- Holds the adjustable shoe that presses down on a level 08B chain between two shafts.
- Datum: the floor plate under the chain, and the chain's middle plane. The chain's top edge is 104.5 mm above the floor.
- The shoe hangs on a slide whose flat face lies 25 mm in front of the chain's plane. The slide is 70 mm wide and has two M10 threads, 36 mm apart.
- With the shoe just touching, those threads are 212.5 mm above the floor. They must be able to go 30 mm lower as the chain wears, and be clamped anywhere between.
- The floor has two M8 threads, 44 mm apart, 68 mm in front of the chain's plane.
- The chain pushes the shoe up with about 100 N.
- 60 a year, fitted through a service opening.

An upright face and a foot are all that's needed, so one bend in a plate does it. A welded bracket would add a part and a distortion to correct.

The plate is 6 mm S235, 80 mm wide, so the 70 mm slide lies fully on it. The upright's rear face stands 25 mm before the chain's plane and reaches 234 mm above the floor. The foot is turned away from the chain, which leaves its two 9 mm holes open to a key from the front.

Two upright slots, 11 mm wide, let the M10 bolts travel 30 mm down and 4 mm up from the first setting. The extra 4 mm helps when a new chain goes on.

The push of 100 N acts 68 mm behind the foot's screws, where it bends the plate most: 6.8 N m, or 18 MPa across the two holes. Strength is no issue; 6 mm keeps the face flat under the clamped bolts. The inside bend radius is 8 mm.

The part in build123d (millimetres):

```python
"""Take-up stand.

The origin lies on the chain's top edge, 104.5 above the floor, in the chain's middle plane; x points up and z to the front.
"""

from math import acos, atan2, degrees, dist, pi, sin, tan
from build123d import *

CLEAR = {4: 4.5, 5: 5.5, 6: 6.6, 8: 9, 10: 11, 12: 13.5, 14: 16, 16: 17.5}
COLUMN_T = 10
CHAIN_16B, CHAIN_08B = (25.4, 15.88, 16), (12.7, 8.51, 7.2)  # pitch, roller, tooth width
CHAIN_LINKS = {CHAIN_16B: (17, 3.6, 21, 8.3), CHAIN_08B: (7.75, 1.6, 11.8, 4.45)}  # inner width, thickness and height of the plates, pin
JACK_TEETH = 19
SHOE_W = 30
SHOE_SLIDE_T = 10
TAKE_UP = 30
TAKE_UP_SCREWS = [(108, -18), (108, 18)]
FLOOR_Z = 400
JACK_AXIS = 60
TAKE_UP_T = 6
TAKE_UP_FOOT = [(-22, 68), (22, 68)]
CUT = Mode.SUBTRACT


def span(size):
    return tuple(sorted(size)) if isinstance(size, tuple) else (-size / 2, size / 2)


def heading(a, b):
    return degrees(atan2(b[1] - a[1], b[0] - a[0]))


def across(axis, size):
    """The sketch plane at the start of a span, for Y at its end, and the span's length."""
    low, high = span(size)
    return {"X": Plane.YZ.offset(low), "Y": Plane.XZ.offset(-high), "Z": Plane.XY.offset(low)}[axis], high - low


def outline(points, plane=Plane.XY):
    """A closed sketch through (u, v) or (u, v, corner radius)."""
    turns = []
    for before, at, after in zip(points[-1:] + points[:-1], points, points[1:] + points[:1]):
        p, r = Vector(*at[:2]), at[2] if len(at) > 2 else 0
        a, b = (Vector(*before[:2]) - p).normalized(), (Vector(*after[:2]) - p).normalized()
        half = acos(max(-1, min(1, a.dot(b)))) / 2
        turns.append([p + a * (r / tan(half)), p + (a + b).normalized() * (r / sin(half) - r), p + b * (r / tan(half))] if r else [p])
    with BuildSketch(plane) as sketch:
        with BuildLine():
            for turn, following in zip(turns, turns[1:] + turns[:1]):
                if len(turn) == 3:
                    ThreePointArc(*turn)
                if (following[0] - turn[-1]).length > 1e-6:
                    Line(turn[-1], following[0])
        make_face()
    return sketch.sketch


def plate(points, size, axis="Z", mode=Mode.ADD):
    plane, length = across(axis, size)
    extrude(outline(points, plane), length, dir=plane.z_dir, mode=mode)


def boss(d, size, at=((0, 0),), axis="Z", mode=Mode.ADD):
    plane, length = across(axis, size)
    with Locations(*[plane.location * Pos(u, v, length / 2) for u, v in at]):
        Cylinder(d / 2, length, mode=mode)


def drill(d, size, at=((0, 0),), axis="Z"):
    boss(d, size, at, axis, CUT)


def slot(a, b, width, size, axis="Z", mode=CUT):
    plane, length = across(axis, size)
    with BuildSketch(plane) as sketch:
        with Locations(((a[0] + b[0]) / 2, (a[1] + b[1]) / 2)):
            SlotCenterToCenter(dist(a, b), width, rotation=heading(a, b))
    extrude(sketch.sketch, length, dir=plane.z_dir, mode=mode)


def bent(path, t, size, axis="Z", r=None):
    """Sheet of thickness t folded along the middle line path, with inside radius r."""
    r, points, left, right = r or t, [Vector(*p) for p in path], [], []
    ways = [(b - a).normalized() for a, b in zip(points, points[1:])]
    for p, a, b in zip(points, ways[:1] + ways, ways + ways[-1:]):
        out, turn = Vector(-a.Y - b.Y, a.X + b.X) * (t / 2 / (1 + a.dot(b))), a.cross(b).Z
        left.append(((p + out).X, (p + out).Y, (r + t * (turn < 0)) * (abs(turn) > 1e-9)))
        right.append(((p - out).X, (p - out).Y, (r + t * (turn > 0)) * (abs(turn) > 1e-9)))
    plate(left + right[::-1], size, axis)


def pitch_r(chain, teeth):
    return chain[0] / sin(pi / teeth) / 2


def chain_r(chain, teeth):
    """Over the plates of a chain on its sprocket."""
    return pitch_r(chain, teeth) + CHAIN_LINKS[chain][2] / 2


def take_up_slots():
    for x, y in TAKE_UP_SCREWS:
        slot((x - TAKE_UP, y), (x + 4, y), CLEAR[10], (TAKE_UP_FACE, TAKE_UP_FACE + COLUMN_T))


TAKE_UP_FACE = SHOE_W / 2 + SHOE_SLIDE_T
LINE_Z = FLOOR_Z + JACK_AXIS
JACK_CHAIN_TOP = LINE_Z + chain_r(CHAIN_08B, JACK_TEETH)

middle, foot = TAKE_UP_FACE + TAKE_UP_T / 2, FLOOR_Z - JACK_CHAIN_TOP + TAKE_UP_T / 2
with BuildPart() as p:
    bent([(130, middle), (foot, middle), (foot, 84)], TAKE_UP_T, 80, "Y", 8)
    take_up_slots()
    drill(CLEAR[8], (foot - TAKE_UP_T, foot + TAKE_UP_T), TAKE_UP_FOOT, "X")

result = p.part
```
